The upright shaft carries drive torque from a gearbox down to a wheel carrier that swivels on it. All heights are from the shaft's lower end.

A crown gear is pressed on from 0 to 5.75, with a blind bore of 2.92 mm, whose floor stops on the shaft's lower end. The carrier turns on the shaft from 5.9 to 10.8, and the case's lower bearing runs from 11 to 14.5; both bores are 3.2 mm. The output gear, bored 2.92 mm, sits from 14.65 to 19 and must stop there by itself in a hand press. The upper bearing runs from 23.15 to 34.3, where the case ends.

A neighbouring gear's teeth pass 2.65 mm from the axis between 19.5 and 22. The crown gear goes on last, with the case already closed. Torque is 65 mN m, or 220 at a stall, at 99 rpm in grease. We need 100,000 a year.

Two plastic hubs must be pressed on by hand without a gauge, so the shaft needs a stop. At this volume a collar headed from 3 mm wire is cheaper than turning one, and C10C heads well. The wire is knurled under both hubs so that they cannot creep round, and zinc plated.

The collar sits from 19 to 20 mm, right above the output gear. It is 4.4 mm across: its 2.2 mm radius leaves 0.45 mm to the passing gear teeth, and it still gives the hub a 0.7 mm step to stop on.

The shaft is 34.3 mm long, so its top ends flush with the case. An anvil there backs it while the crown gear is pressed on from below. At a stall the shear stress is 16 × 220/(π × 27) = 41 MPa, which mild steel carries easily. Chamfers of 0.3 mm lead the hubs on.

CAD program (build123d, mm):

```python
"""Output shaft."""

from build123d import *

THIN = 1.6
BLEND = 0.6
LEAD_IN = 0.3
AXLE_D = 3
ROOF_Z = 50.2
GEAR_TOP_Z = ROOF_Z + THIN
LEVEL = 3.5
TAKE_OFF_Z = 33
OUTPUT_FOOT = 17.5
OUTPUT_L = GEAR_TOP_Z - OUTPUT_FOOT
COLLAR_H = 1
COLLAR_STEP = 0.7
OUTPUT_COLLAR = TAKE_OFF_Z + LEVEL - OUTPUT_FOOT
ADD = Mode.ADD


def turned(profile, spots=((0, 0),), mode=ADD, blends=(), blend=BLEND):
    """Revolves a profile of (radius, z) points about upright axes, and rounds the points named in blends."""
    with BuildPart() as feature:
        with BuildSketch(Plane.XZ) as section:
            with BuildLine():
                Polyline(*profile, close=True)
            make_face()
            for point in blends:
                fillet(section.vertices().sort_by_distance(point)[0], blend)
        revolve(axis=Axis.Z)
    with Locations(*spots):
        add(feature.part, mode=mode)


def shaft_profile(d, length, collar):
    """A length of wire with chamfered ends and a headed collar, as (radius, z); it is knurled where a hub is pressed on."""
    r, rim = d / 2, d / 2 + COLLAR_STEP
    return [(0, 0), (r - LEAD_IN, 0), (r, LEAD_IN), (r, collar), (rim, collar), (rim, collar + COLLAR_H), (r, collar + COLLAR_H),
            (r, length - LEAD_IN), (r - LEAD_IN, length), (0, length)]


d = AXLE_D
length = OUTPUT_L
collar = OUTPUT_COLLAR

with BuildPart() as shaft:
    turned(shaft_profile(d, length, collar))

result = shaft.part
```
